Behind the lowest drawer front of a cabinet goes a fixed board that stops the drawer and repeats its lower edge, so the outline is still there when the drawer is out.

Heights are from the floor, widths from the middle. The drawer front's lower edge is level at 292 from its ends in to 146 mm, then falls in smooth arcs to 243 in the middle. The back of that front, when shut, is 15 mm ahead of a flat rail, 15 mm thick, with its underside at 310. Three 6 mm dowels stand out of the rail's front edge by 9 mm, at height 317.5, in the middle and 80 mm to each side. The works joins the two before packing.

The cabinet sides are 320 mm apart, and the drawer box passes over at 328. A loaded drawer of 4 kg is pushed shut against the board. Damp air; 2,000 a year.

The space between drawer front and rail makes this a 15 mm board, planed pine with the grain from side to side. The rail's grain runs the same way, so the two can be glued along their full length without one straining the other. The three dowels, in 9 mm seats, place the board while the glue sets.

Its top is at 326 mm, 1 mm above the rail and 2 mm below the drawer box. It is 314 mm long, which leaves 3 mm to each cabinet side, so it never hinders the rail from pulling up tight.

The lower edge follows the drawer front: a 292 mm wide curve that drops 49 mm. Its arcs have a radius of about 121 mm and run into each other without corners, so the router cuts it in one pass.

The model, in CadQuery:

```python
"""Apron, lying flat: y is the height, counted from 292 mm above the floor, and the back with its dowel seats is at z = 0."""

import cadquery as cq

T = 15
OPENING = 320
SCALLOP_Z, SCALLOP_W, SCALLOP_H = 292, 292, 49
APRON_H, APRON_RAIL_Z = 34, 310  # the apron's top edge, and the flat rail that carries it
AXIS = T / 2  # height of the dowels above the rail's underside
DOWEL_D = 6
SEAT = 9
APRON_DOWELS = (-80, 0, 80)
GAP = 3
FRONT_W = OPENING - 2 * GAP


def scalloped(top):
    """Outline of the apron and of the lower front, with the origin level with the scallop's ends."""
    return (
        cq.Workplane("XY")
        .moveTo(-FRONT_W / 2, 0)
        .lineTo(-SCALLOP_W / 2, 0)
        .tangentArcPoint((-SCALLOP_W / 4, -SCALLOP_H / 2), relative=False)
        .tangentArcPoint((SCALLOP_W / 4, -SCALLOP_H / 2), relative=False)
        .tangentArcPoint((SCALLOP_W / 2, 0), relative=False)
        .lineTo(FRONT_W / 2, 0)
        .lineTo(FRONT_W / 2, top)
        .lineTo(-FRONT_W / 2, top)
        .close()
    )


apron = (
    scalloped(APRON_H)
    .extrude(-T)
    .faces(">Z")
    .workplane(origin=(0, 0, 0))
    .pushPoints([(x, APRON_RAIL_Z + AXIS - SCALLOP_Z) for x in APRON_DOWELS])
    .hole(DOWEL_D, SEAT)
)

result = apron
```
